A vacuum switch with a display must be readable through the rear window of a spin coater. Hold it on the cable rail.

Origin: centre of the switch's back. x is to the right seen from the machine's front, y toward the rear window, z up. The switch is 30 square and 25 deep toward +y, with M3 threads in its back at x, z (-10, -10) and (10, 8). The rail is an upright sheet whose rear face lies at y 20 and whose lower edge is at z 21. It has M4 threads at x -16 and 5, z 28, and is reached from the rear. Hoses leave the switch downward. A finger on its keys, at z -9.5, pushes forward with 20 N at most. The bay is dry. 150 a year.

The switch's back lies 20 in front of the rail's rear face, so the bracket has to step back under the rail. I cut it from 1.5 mm 304 and fold it twice into a Z.

- The front leg lies behind the switch's back, from z -15 to the fold, with two 3.4 holes.
- The shelf runs rearward at z 17 to 18.5. It passes 2 above the switch and 2.5 below the rail's edge.
- The rear leg rises to z 34 against the rail's rear face, with two 4.5 holes. Its screws go in from the window side.

The bracket is 38 wide, from x -23 to 15, which covers both the switch and the outer rail screw. The display ends 3.5 behind the bracket and stays in view.

A push of 20 N on the keys acts 30.5 below the rail's edge: 610 N mm on a 38 × 1.5 section, or 43 MPa. 304 yields at about 200. Bends have an inside radius of 1.5.

The part in CadQuery (millimetres):

```python
"""Switch bracket."""

import cadquery as cq

CLEAR = {3: 3.4, 4: 4.5, 5: 5.5}

SHEET = 1.5
RAIL_Y = 130
SWITCH_X = -104
SWITCH_Z = 224
SWITCH_Y = 110
SWITCH_W = 30
SWITCH_SCREWS, BRACKET_SCREWS_X, BRACKET_SCREW_Z = [(-10, -10), (10, 8)], (-99, -120), 252


def folded(plane, top, reach, low, high, t=SHEET):
    """The Z's section, its bends one thickness in radius inside. The front leg's rear face is at 0, the shelf's underside at top, the rear leg's rear face at reach; the legs end at low and high."""
    return (
        plane.moveTo(0, low)
        .lineTo(0, top - t)
        .tangentArcPoint((t, t))
        .lineTo(reach - 2 * t, top)
        .tangentArcPoint((2 * t, 2 * t))
        .lineTo(reach, high)
        .lineTo(reach - t, high)
        .lineTo(reach - t, top + 2 * t)
        .tangentArcPoint((-t, -t))
        .lineTo(t, top + t)
        .tangentArcPoint((-2 * t, -2 * t))
        .lineTo(-t, low)
        .close()
    )


def drill(y, places, d):
    return cq.Workplane("XZ", origin=(0, y, 0)).pushPoints(places).circle(d / 2).extrude(SHEET)


top, reach = SWITCH_W / 2 + 2, RAIL_Y + SHEET - SWITCH_Y
left, right = BRACKET_SCREWS_X[1] - 7 - SWITCH_X, SWITCH_W / 2

result = (
    folded(
        cq.Workplane("YZ", origin=(left, 0, 0)),
        top,
        reach,
        -SWITCH_W / 2,
        BRACKET_SCREW_Z + 6 - SWITCH_Z,
    )
    .extrude(right - left)
    .faces("<Z or >Z")
    .edges("|Y")
    .fillet(2)
    .cut(drill(0, SWITCH_SCREWS, CLEAR[3]))
    .cut(drill(reach, [(x - SWITCH_X, BRACKET_SCREW_Z - SWITCH_Z) for x in BRACKET_SCREWS_X], CLEAR[4]))
)
```
